In the neck and both shoulders of a robot, a servo turns a link through a bearing, so that knocks don't reach the servo. The hub joins the three; 90 a year.

Datum: the servo horn's face, on its axis. The horn is 20.5 mm across, with four M2 threads on a 16 circle and a pilot 8 across and 1.5 high. A double-row bearing, 25 bore and 10 wide, lies between 5 and 15 from the datum; its inner ring is 28.8 across outside, and the outer ring begins at 29.3. The bearing's housing ends at 15 and stands still. So does the robot's shell, whose wall lies between 17 and 19.5 and has a hole of 42 mm or more round the hub. The driven link's face lies at 21. It has a 24.2 mm centring hole or larger, and M3 screws on a 32 circle. The worst load is in the neck: 12.7 N m of tilt, from a hand on the head. The shoulders' servos stall at 3.4 N m.

All the faces are round and must run true to each other, so the hub is turned from aluminium bar, and only its eight screw holes are drilled, in a jig. The journal is 25.01 mm, tight in the bearing. A 28 mm step bears on the inner ring and stays clear of the outer one. The 40 mm flange begins 1 mm beyond the housing and has 1 mm all round in the shell's hole, so nothing rubs.

A 21 mm bore lets the driver reach the horn's screws through the hub, down to a floor 2 mm thick with an 8 mm hole for the pilot. That leaves a tube of 25 by 21 mm under the tilt: 12,700 / 770 mm³ = 16 MPa, which is small for this alloy. The flange is 5 mm thick for its M3 threads, and a spigot 24 across and 1.5 high centres the link.

The part in CadQuery (millimetres):

```python
"""Hub."""

import math
import cadquery as cq

CLEAR = {2: 2.4, 2.5: 2.9, 3: 3.4}  # ISO 273 medium: the servos are set in line with their bearings before the screws are tightened
HORN_FACE = 19
HORN_PCD = 16
HORN_PILOT = 8
BEARING_D = 25
BEARING_W = 10
HUB_SEAT = BEARING_D + 0.01
FRAME_FACE = 22  # from the middle of the servo to the face that the housing stands on
HOUSING_LIP = 2
HOUSING_H = HOUSING_LIP + BEARING_W
HUB_FLOOR, HUB_BORE, HUB_STEP_D, HUB_D, HUB_T, HUB_PCD, SPIGOT_D, SPIGOT_H = 2, 21, 28, 40, 5, 32, 24, 1.5
HUB_JOURNAL = FRAME_FACE + HOUSING_H - HORN_FACE
HUB_H = HUB_JOURNAL + 1 + HUB_T


def circle_of(pcd, start=45):
    return [(pcd / 2 * math.cos(math.radians(start + 90 * k)), pcd / 2 * math.sin(math.radians(start + 90 * k))) for k in range(4)]


HORN_HOLES = circle_of(HORN_PCD)
HUB_HOLES = circle_of(HUB_PCD)
HUB_OUTSIDE = [(HUB_SEAT / 2 - 0.5, 0), (HUB_SEAT / 2, 0.5), (HUB_SEAT / 2, HUB_JOURNAL), (HUB_STEP_D / 2, HUB_JOURNAL), (HUB_STEP_D / 2, HUB_H - HUB_T), (HUB_D / 2 - 0.3, HUB_H - HUB_T), (HUB_D / 2, HUB_H - HUB_T + 0.3),
               (HUB_D / 2, HUB_H - 0.3), (HUB_D / 2 - 0.3, HUB_H), (SPIGOT_D / 2, HUB_H), (SPIGOT_D / 2, HUB_H + SPIGOT_H - 0.3), (SPIGOT_D / 2 - 0.3, HUB_H + SPIGOT_H)]

hub = (
    cq.Workplane("XZ")
    .polyline([(HORN_PILOT / 2, 0), *HUB_OUTSIDE, (HUB_BORE / 2, HUB_H + SPIGOT_H), (HUB_BORE / 2, HUB_FLOOR), (HORN_PILOT / 2, HUB_FLOOR)])
    .close()
    .revolve(360, (0, 0, 0), (0, 1, 0))
    .copyWorkplane(cq.Workplane("XY", origin=(0, 0, HUB_H + SPIGOT_H)))
    .pushPoints(HORN_HOLES)
    .hole(CLEAR[2])
    .pushPoints(HUB_HOLES)
    .hole(3)
)

result = hub
```
